Inside each flat roll of a lithium cell, a film must keep the anode's inner face from touching the cathode while ions pass through it.

- Anode: 49 turns, 185 mm high. With the film already on its outer face, each turn is 0.14 mm thick.
- Cathode: 48 turns between them, 0.16 mm thick and 182 mm high, centred on the anode's height.
- All webs are wound together on a flat mandrel, which leaves a 1 mm eye with straight sides of 137 mm.
- The finished roll may be 32 mm thick; there is 188.5 mm of height for it.
- The film must cover every anode turn and reach past its edges, top and bottom.
- It lies in carbonate electrolyte at 3.2 V for ten years, pressed by swelling electrodes.
- Two rolls a cell make 4,000,000 a year.

Contact between the electrodes would short the cell, so this film has to cover all of the anode's inner face. I use a porous insulating film, whose pores let the ions through, and wind it together with the electrodes.

It makes 49 laps, one inside each anode turn, including the first turn round the eye. That comes to about 15.9 m of film.

The roll's thickness limits the film. At 0.016 mm the roll is 2 x (0.5 + 48 x 0.30 + 0.14 + 49 x 0.016) = 31.65 mm thick. A 0.020 mm film would make it 32.04 mm, which is over the limit.

The film is 188 mm high, so it overhangs the anode by 1.5 mm at each edge and still leaves about 0.5 mm of the height free. I lay the turns out as closed laps; a strip 10 mm wide under one limb shows the film's run from turn to turn.

The part in FreeCAD (millimetres):

```python
"""Inner separator. On the inner face of every anode turn."""

import FreeCAD as App
import Part
from FreeCAD import Vector

LAP = 10  # width of the strip that shows the run from turn to turn
TURNS = 48
CATHODE_T, ANODE_T, SEPARATOR_T = 0.16, 0.124, 0.016  # foils with both coats; film
ROLL_H = 188
EYE, STRAIGHT = 1, 137  # what is left of the flat mandrel
TURN_T = CATHODE_T + ANODE_T + 2 * SEPARATOR_T
INNER_LAPS = [EYE / 2 + turn * TURN_T for turn in range(TURNS + 1)]


def slot(r, z):
    """Outline round the flat mandrel, with its straights along y."""
    y = STRAIGHT / 2
    return Part.Wire([
        Part.LineSegment(Vector(r, -y, z), Vector(r, y, z)).toShape(),
        Part.Arc(Vector(r, y, z), Vector(0, y + r, z), Vector(-r, y, z)).toShape(),
        Part.LineSegment(Vector(-r, y, z), Vector(-r, -y, z)).toShape(),
        Part.Arc(Vector(-r, -y, z), Vector(0, -y - r, z), Vector(r, -y, z)).toShape(),
    ])


def lap(r, t, height):
    """One turn of a web round the flat mandrel."""
    turn = Part.makeFace([slot(r + t, -height / 2), slot(r, -height / 2)], "Part::FaceMakerBullseye")
    return turn.extrude(Vector(0, 0, height))


laps = INNER_LAPS
side = -1

first, last = laps[0], laps[-1] + SEPARATOR_T
run = Part.makeBox(
    last - first, LAP, SEPARATOR_T,
    Vector(side * (first + last) / 2 - (last - first) / 2, -LAP / 2, -ROLL_H / 2 - SEPARATOR_T),
)

result = run.multiFuse([lap(r, SEPARATOR_T, ROLL_H) for r in laps]).removeSplitter()
Part.show(result)
```
